Fuel gas and oxygen have to cross a cutter's electrical console without a hose joint inside it. Each line starts in a brass inlet with a socket 10.1 mm in diameter and 10 mm deep. Counted from the socket's bottom, it leaves the console at 210 mm, through a grommet with a 10 mm bore. Outside, a hose of 8 mm bore is pushed on over 20 mm and held by a clip 5 mm wide. On one line the clip starts 2 mm from the hose's end, on the other 8 mm, so that neighbouring clips miss each other. Oxygen is at 7 bar and propane at 1.5 bar; one part serves both, 800 a year.

A single straight pipe leaves only one joint inside the console, at the inlet, and that one is silver-soldered. Brass C360 matches the inlet, solders well and turns quickly.

The pipe is 10 mm outside, to fit socket and grommet, with a 6 mm bore. It is 238 mm long. The full diameter ends at 218 mm, 8 mm outside the console, and this shoulder stops the hose.

The last 20 mm hold the hose. A neck of 8 mm diameter runs for 14 mm, long enough for the clip in either position, which ends at 7 or 13 mm. Beyond it, at the tip, a bead of 8.4 mm stretches the hose and gives the clip an edge to hold behind. The tip has a 0.5 mm chamfer.

The neck's wall is 1 mm. At 7 bar it carries 0.7 × 3 / 1 = 2.1 MPa.

The part in build123d (millimetres):

```python
"""Gas pipe."""

from build123d import *

LEAD_IN = 0.5
PIPE_D = 10
PIPE_BORE = 6
PIPE_L = 238
BARB_D, BARB_L, BARB_NECK = 8.4, 20, (8, 14)  # its neck lies behind the bead, under the clip
UP = (0, 0, 1)
RIGHT = (1, 0, 0)
REAR = (0, 1, 0)
ON = (Align.CENTER, Align.CENTER, Align.MIN)
CUT = Mode.SUBTRACT


def facing(point, way=UP):
    """A place at the point, with its z along the way."""
    return Plane(point, x_dir=REAR if way[0] else RIGHT, z_dir=way).location


def rounds(points, way, d, length, mode=Mode.ADD):
    with Locations(*(facing(p, way) for p in points)):
        Cylinder(d / 2, length, align=ON, mode=mode)


def disc(d, z0, z1, mode=Mode.ADD):
    rounds([(0, 0, z0)], UP, d, z1 - z0, mode)


root = PIPE_L - BARB_L
with BuildPart() as p:
    disc(PIPE_D, 0, root)
    disc(BARB_NECK[0], root, root + BARB_NECK[1])
    disc(BARB_D, root + BARB_NECK[1], PIPE_L)
    chamfer(p.edges().sort_by(Axis.Z)[-1], LEAD_IN)
    disc(PIPE_BORE, 0, PIPE_L, CUT)

result = p.part
```
